One sheet of a motor's stator core, which is 50 mm long in all. Sizes are about the shaft's axis.
- Rotor: 37.2 across, eight poles, up to 5,000 rpm; it needs a gap of 0.4.
- Frame: aluminium, bore 74 ±0.015, shrunk over the core on a retaining compound, which holds it when heat eases the fit. The core must be 0.065 to 0.185 tight when cold, without machining its outside.
- Coils: twelve, one to a tooth, each of 170 turns of 0.4 wire, wound in place. Insulation takes 1.1 between wire and steel.
- Winding needle: needs 2.5 between neighbouring coils, yet the slots should end up filled.
- Torque: 2.39 N m steady, 7.1 peak.
- Three million sheets a year.

Filled slots and room for a needle exclude each other in a closed ring. So the sheet is a chain of twelve teeth. Between the teeth the yoke is sheared through, up to a 0.6 hole that leaves a hinge of 0.5 at the rim. The stack opens out for winding and is rolled shut after it. At 135° a groove of 1.6 cuts the hinge, so the ring can open there, and later takes the weld.

Three million sheets pay for a carbide progressive die. The strip is M400-50A, 0.5 thick, so a hundred sheets make the core; thin sheet limits eddy currents at 333 Hz.

The outside is punched to 74.1, +0.07 / -0.02, which gives the shrink fit directly. The bore is 38. Teeth are 5.4 wide, with shoes that close the slot to a 3 mm mouth. Slot corners have a radius of 0.6.

CAD program (CadQuery, mm):

```python
"""Stator lamination."""

import math
import cadquery as cq

SLOTS = 12
SHEET = 0.5
FRAME_BORE = 74
SHRINK = 0.1
STATOR_BORE = 38
STATOR_D = FRAME_BORE + SHRINK
TOOTH, SHOE_AT, YOKE_AT, SLOT_MOUTH, SLOT_R = 5.4, 20, 32.6, 3, 0.6
JOINT_CUT, HINGE, HINGE_HOLE, SEAM_D, SEAM_TURN = 0.02, 0.5, 0.6, 1.6, 135  # the yoke is sheared between the teeth, up to a hinge at the rim
HINGE_HOLES = STATOR_D / 2 - HINGE - HINGE_HOLE / 2


def polar(radius, angle):
    return radius * math.cos(math.radians(angle)), radius * math.sin(math.radians(angle))


def lean(height, angle):
    """How far a line at that angle to an axis strays from it over that height."""
    return height * math.tan(math.radians(angle))


def turned(point, angle):
    x, y = point
    c, s = polar(1, angle)
    return x * c - y * s, x * s + y * c


def slot_outline():
    """A slot drawn on +x, from one side of its mouth round to the other; the sheet has a tooth there, and its slots are turned by half a pitch."""
    half = 180 / SLOTS
    mouth = lean(SHOE_AT, half) - SLOT_MOUTH / 2 / math.cos(math.radians(half))
    wall = [(STATOR_BORE / 2 - 2, -SLOT_MOUTH / 2), *[turned(p, -half) for p in [(SHOE_AT, mouth), (SHOE_AT, TOOTH / 2), (YOKE_AT, TOOTH / 2)]]]
    return [*wall, (YOKE_AT / math.cos(math.radians(half)), 0), *[(x, -y) for x, y in reversed(wall)]]


# every corner of the slot is rounded but those of its mouth
slot = (
    cq.Workplane("XY")
    .polyline(slot_outline())
    .close()
    .extrude(SHEET)
    .edges("|Z")
    .filter(lambda e: abs(e.Center().y) > SLOT_MOUTH / 2 + 0.5 or e.Center().x > YOKE_AT)
    .fillet(SLOT_R)
)
joint = cq.Workplane("XY", origin=(YOKE_AT, 0, 0)).box(
    HINGE_HOLES - YOKE_AT, JOINT_CUT, SHEET, centered=(False, True, False)
)
hinge_hole = cq.Workplane("XY").center(HINGE_HOLES, 0).circle(HINGE_HOLE / 2).extrude(SHEET)
slot = slot.union(joint).union(hinge_hole)

lamination = cq.Workplane("XY").circle(STATOR_D / 2).circle(STATOR_BORE / 2).extrude(SHEET)
for i in range(SLOTS):
    lamination = lamination.cut(slot.rotate((0, 0, 0), (0, 0, 1), (i + 0.5) * 360 / SLOTS))

seam = cq.Workplane("XY").center(*polar(STATOR_D / 2, SEAM_TURN)).circle(SEAM_D / 2).extrude(SHEET)

result = lamination.cut(seam)
```
